Floor of a toy spider's body and underside of its abdomen. x is from the centre plane, y rearward of the crank axis, z above the ground (mm).

- Case: inner walls x ±11.7; windows 5.2 × 1.3 at z 47.3, y −12 and 18.5.
- Cell: 20 × 25 × 6, centred at y −4.4; needs 1.3 above it.
- Circuit board: underside z 52.9, 18 wide, but 11.2 through the waist at y 14–24; 1.7 mm screw at y 13.5, free front end at y −20.
- Abdomen cover: seam z 55.5, half width 8.5 at y 23.4, 14.3 at y 52, 7 at y 70.5. Screws from below at y 35 and 65; its bosses end at z 53.9 (on the board) and 54.5.
- Head shell: rim z 49.6, removable, hooked by a ledge whose top is at z 46.55; must not touch the cell or the moving leg links beside it.
- Fang tabs: 3 × 1.2 at x ±6.2, y −21.1.
- Red trims: necks 1.4 thick in the seam, y 38–46 and 56–62.
- Motor leads, and four from the charging socket and switch, pass upward.
- 200,000 a year.

One moulding in smoke polycarbonate does both jobs, so the abdomen needs no joint at the waist. A plate 1.2 mm thick lies between the case walls, and four tabs lock it in their windows when the case closes; no screws are needed.

The abdomen hangs behind the last tabs, so upright sills run from its side walls forward along the plate and carry the bending. The belly is a shell of 1.3 mm.

The cell's pocket is 20.6 × 25.6 mm with its floor at z 45.6, which leaves the 1.3 mm under the board. Two pegs and a boss carry the board. At y 35 the abdomen's screw clamps it as well, and both abdomen screws sit in wells in the belly.

A lip under the head gives the ledge its hold. Small registers inside the cheeks and pads at the waist locate the head shell, so a knock reaches the deck and not the cell. The mould's parting steps from the plate up to the seam.

The part in CadQuery (millimetres):

```python
"""Deck."""

import math
import cadquery as cq

LEFT, RIGHT = 1, -1
PLAY = 0.2
GLUE = 0.1
LEAD = 0.3  # lead-in chamfer
DRAFT = 1
WALL, CASE_HALF = 1.3, 13
PILOT_D = 1.52
CLEAR_D = 1.9
BOSS_D = 3.8
WELL_D = 3.5
DECK_Z, DECK_HALF, TAB_Y, TAB_W = (46.7, 47.9), 11.55, (-12, 18.5), 5
RIM_Z, SEAM_Z = 49.6, 55.5
CELL_SIZE, CELL_Y, CELL_Z = (20, 25, 6), -4.4, 45.6
WIRE_HOLE = [(3.4, 14.6), (8.9, 14.6), (7, 22), (3.4, 22)]
SILL = [(10.95, -17.2, RIM_Z, 1.2), (10.95, -12, RIM_Z, 1.2), (10.95, 9, 52.9, 1.2), (10.6, 12, 53.3, 1.7), (7.7, 23.4, 53.8, 1.7)]  # middle of its top edge, and thickness
THORAX_RIM = [(5.7, -23), (10, -21.8), (15, -10), (15, 6), (12.6, 23.2)]
HEAD_WALL = 1
REGISTER, REGISTER_T, REGISTER_H, REGISTER_PLAY = (1.4, 3.7), 1.2, 0.8, 0.1  # on the deck inside each cheek, from and to along its slanted rim
WAIST_PAD, WAIST_PAD_Z = [(8.4, 20), (7.8, 23.2)], 51.9  # its ends in the sill, and its top
WAIST_W = 19.2
ABDOMEN_RIM = [(8.5, 23.4), (14, 36), (14.3, 52), (12.6, 66), (7, 70.5)]
BELLY_Z = 41
BELLY = [(7.6, 23.4, DECK_Z[0]), (7, 48, BELLY_Z), (5, 68, 51)]
TAIL = [(6, 70.9, 63.3), (3.3, 79, 61.5), (3, 78.5, 59.6), (6.4, 70.7, 55), (4.6, 68.6, 51.6)]
TAIL_POCKET = [(3.9, 72.1), (2.4, 75.5)]
ACCENT_NECKS = ((38, 46), (56, 62))
ACCENT_NECK_T = 1.4
BOARD_Z = 52.9
BOARD_SCREW_Y = 13.5
BODY_SCREWS = [(35, BOARD_Z), (65, 54.5)]  # y, and top of the deck's boss
FANG_TAB = (6.2, -21.1, 3, 1.2)
BOARD_REST = (2.2, -18.4)


def polar(r, degrees, centre=(0, 0)):
    return centre[0] + r * math.cos(math.radians(degrees)), centre[1] + r * math.sin(math.radians(degrees))


def bearing(a, b):
    return math.degrees(math.atan2(b[1] - a[1], b[0] - a[0]))


def slope(height, degrees=DRAFT):
    return abs(height) * math.tan(math.radians(degrees))


def outline(points, z):
    """A closed outline through the points, at height z."""
    return cq.Workplane("XY", origin=(0, 0, z)).polyline(points).close()


def both_sides(half):
    return [*half, *[(-x, y) for x, y in reversed(half)]]


def turned(*profile):
    """A solid of revolution about z from (radius, z) points."""
    return cq.Workplane("XZ").polyline(profile).close().revolve(360, (0, 0, 0), (0, 1, 0))


def peg(d0, z0, d1, z1):
    """A cone from z0 to z1."""
    return turned((0, z0), (d0 / 2, z0), (d1 / 2, z1), (0, z1))


def pilot(z0, z1):
    """The drafted hole in which a tapping screw cuts its thread."""
    step = math.copysign(LEAD, z1 - z0)
    return turned((0, z0), (PILOT_D / 2 + LEAD, z0), (PILOT_D / 2, z0 + step), ((PILOT_D - 0.14) / 2, z1), (0, z1))


def polygon_face(corners, normal):
    """The flat convex face with these corners, given in any order."""
    middle = sum(corners, cq.Vector(0, 0, 0)) * (1 / len(corners))
    u = (corners[0] - middle).normalized()
    v = normal.cross(u)
    ring = sorted(corners, key=lambda p: math.atan2((p - middle).dot(v), (p - middle).dot(u)))
    return cq.Face.makeFromWires(cq.Wire.makePolygon(ring, close=True))


def convex(points):
    """The convex body through the points."""
    corners = [cq.Vector(*p) for p in points]
    sides = {}  # corners of each face, and its normal
    for i, a in enumerate(corners):
        for j, b in enumerate(corners[:i]):
            for c in corners[:j]:
                normal = (b - a).cross(c - a)
                if normal.Length < 1e-9:
                    continue
                normal = normal.normalized()
                heights = [(p - a).dot(normal) for p in corners]
                if max(heights) < 1e-6 or min(heights) > -1e-6:
                    sides[tuple(k for k, h in enumerate(heights) if abs(h) < 1e-6)] = normal
    faces = [polygon_face([corners[k] for k in side], normal) for side, normal in sides.items()]
    return cq.Workplane(obj=cq.Solid.makeSolid(cq.Shell.makeShell(faces)))


def faceted(half):
    """The convex body through the points and their mirror images in x."""
    return convex([(s * x, y, z) for x, y, z in half for s in (1, -1)])


def hollow(body, mouths, wall=WALL):
    """The room inside a convex body; it runs out through the faces that look along one of the mouths."""
    room = body
    for face in body.faces().vals():
        normal = face.normalAt()
        if all(math.degrees(normal.getAngle(cq.Vector(*mouth))) > 3 for mouth in mouths):
            inside = cq.Plane(origin=face.Center() - normal * wall, normal=normal)
            room = room.cut(cq.Workplane(inside).rect(300, 300).extrude(300))
    return room


UP = (0, 0, 1)
FORWARD = (0, -1, 0)


def rim(points, z, band):
    """The corners of a rim at z, and of the short drafted band that starts from it."""
    middle = (points[0][1] + points[-1][1]) / 2
    return [p for x, y in points for p in ((x, y, z), (x * 0.995, middle + (y - middle) * 0.997, z + band))]


def accent_notches():
    notches = cq.Workplane("XY")
    for y0, y1 in ACCENT_NECKS:
        for side in (LEFT, RIGHT):
            notch = cq.Workplane("XY").box(6, y1 - y0 + PLAY, ACCENT_NECK_T + GLUE)
            notches = notches.add(notch.translate((side * ABDOMEN_RIM[1][0], (y0 + y1) / 2, SEAM_Z)))
    return notches.combine()


def well_boss(y, top, floor):
    return peg(WELL_D + 2.2 + 2 * slope(top - floor), floor, WELL_D + 2.2, top).translate((0, y, 0))


def belly_body():
    return faceted([*rim(ABDOMEN_RIM, SEAM_Z, -1.7), *BELLY])


def register_outline(side):
    """Just inside the slanted rim of a cheek."""
    corner, way, face = THORAX_RIM[1], bearing(*THORAX_RIM[1:3]), HEAD_WALL + REGISTER_PLAY
    (start, end), back = REGISTER, face + REGISTER_T
    corners = [polar(inset, way + 90, polar(along, way, corner)) for along, inset in ((start, face), (end, face), (end, back), (start, back))]
    return outline([(side * x, y) for x, y in corners], RIM_Z)


def make_deck():
    """Floor of the thorax, with the cell's pocket, and belly of the abdomen."""
    under, top = DECK_Z
    wide, long, _ = CELL_SIZE
    belly = belly_body()
    front = CELL_Y - long / 2 - 0.3

    abdomen_room = (
        outline(both_sides(ABDOMEN_RIM), SEAM_Z + 10)
        .offset2D(slope(10), "intersection")
        .extrude(-10, taper=DRAFT)
        .translate((0, 0.1, 0))
    )
    deck = faceted(TAIL).cut(abdomen_room)  # room for the abdomen
    deck = deck.union(belly)
    floor = outline(both_sides([(DECK_HALF, front), (DECK_HALF, 25), (9.4, 25), ABDOMEN_RIM[0]]), under).extrude(top - under)
    tabs = (
        cq.Workplane("XY", origin=(0, 0, under))
        .pushPoints([(0, y) for y in TAB_Y])
        .rect(2 * CASE_HALF - 0.4, TAB_W)
        .extrude(top - under)
    )
    deck = deck.union(floor.union(tabs))

    room = hollow(belly, [UP, FORWARD])
    for y, boss_top in BODY_SCREWS:
        room = room.cut(well_boss(y, boss_top, BELLY_Z))
    deck = deck.cut(room)
    deck = deck.cut(outline(both_sides(TAIL_POCKET), 64).extrude(-5.5, taper=3))  # cores the tail
    deck = deck.union(outline(both_sides([*THORAX_RIM[:2], (DECK_HALF, -18.4), (DECK_HALF, front)]), under).extrude(RIM_Z - under))  # lip under the head

    deck = deck.union(
        cq.Workplane("XY", origin=(0, CELL_Y, under)).rect(wide + 2.8, long + 2.8).extrude(CELL_Z - 1 - under, taper=DRAFT)
    )
    deck = deck.cut(
        cq.Workplane("XY", origin=(0, CELL_Y, top)).rect(wide + 0.6, long + 0.6).extrude(CELL_Z - top, taper=DRAFT)
    )
    door = SILL[-1][0] - SILL[-1][3] / 2
    deck = deck.cut(
        cq.Workplane("XZ", origin=(0, ABDOMEN_RIM[0][1], 0))
        .polyline(both_sides([(door - 0.1, top), (door, SEAM_Z)]))
        .close()
        .extrude(-WALL)
    )  # the board's way through the waist

    for s in (1, -1):
        deck = deck.union(peg(2, RIM_Z, 1.9, BOARD_Z).translate((s * BOARD_REST[0], BOARD_REST[1], 0)))  # rests for the board
        for ends in zip(SILL, SILL[1:]):  # the sills carry the abdomen's walls on to the tabs
            deck = deck.union(convex([(s * (x + k * (thick / 2 - slope(z - top, DRAFT / 2))), y, z) for x, y, high, thick in ends for z in (top, high) for k in (1, -1)]))
        deck = deck.union(register_outline(s).extrude(REGISTER_H, taper=4 * DRAFT))  # registers and waist pads keep the thorax off the cell and the links
        flank = [(WAIST_W / 2 + slope(WAIST_PAD_Z - top), top), (WAIST_W / 2, WAIST_PAD_Z - LEAD), (WAIST_W / 2 - LEAD, WAIST_PAD_Z)]
        deck = deck.union(convex([(s * x, y + k * slope(z - top), z) for (inner, y), k in zip(WAIST_PAD, (1, -1)) for x, z in ((inner, top), *flank, (inner, WAIST_PAD_Z))]))

    deck = deck.union(peg(BOSS_D + 0.2, top, BOSS_D, BOARD_Z).translate((0, BOARD_SCREW_Y, 0)))
    deck = deck.cut(pilot(BOARD_Z, top).translate((0, BOARD_SCREW_Y, 0)))
    for y, boss_top in BODY_SCREWS:
        deck = deck.cut(peg(WELL_D + 0.4, BELLY_Z, WELL_D, boss_top - WALL).translate((0, y, 0)))
        deck = deck.cut(peg(CLEAR_D, boss_top - WALL, CLEAR_D, boss_top).translate((0, y, 0)))

    ways = outline(WIRE_HOLE, under).extrude(RIM_Z - under).edges("|Z").fillet(1)
    deck = deck.cut(ways).cut(ways.mirror("YZ"))
    deck = deck.cut(
        cq.Workplane("XY", origin=(0, 0, under))
        .pushPoints([(s * FANG_TAB[0], FANG_TAB[1]) for s in (1, -1)])
        .rect(FANG_TAB[2] + GLUE, FANG_TAB[3] + GLUE)
        .extrude(RIM_Z - under)
    )
    return deck.cut(accent_notches())


result = make_deck()
```
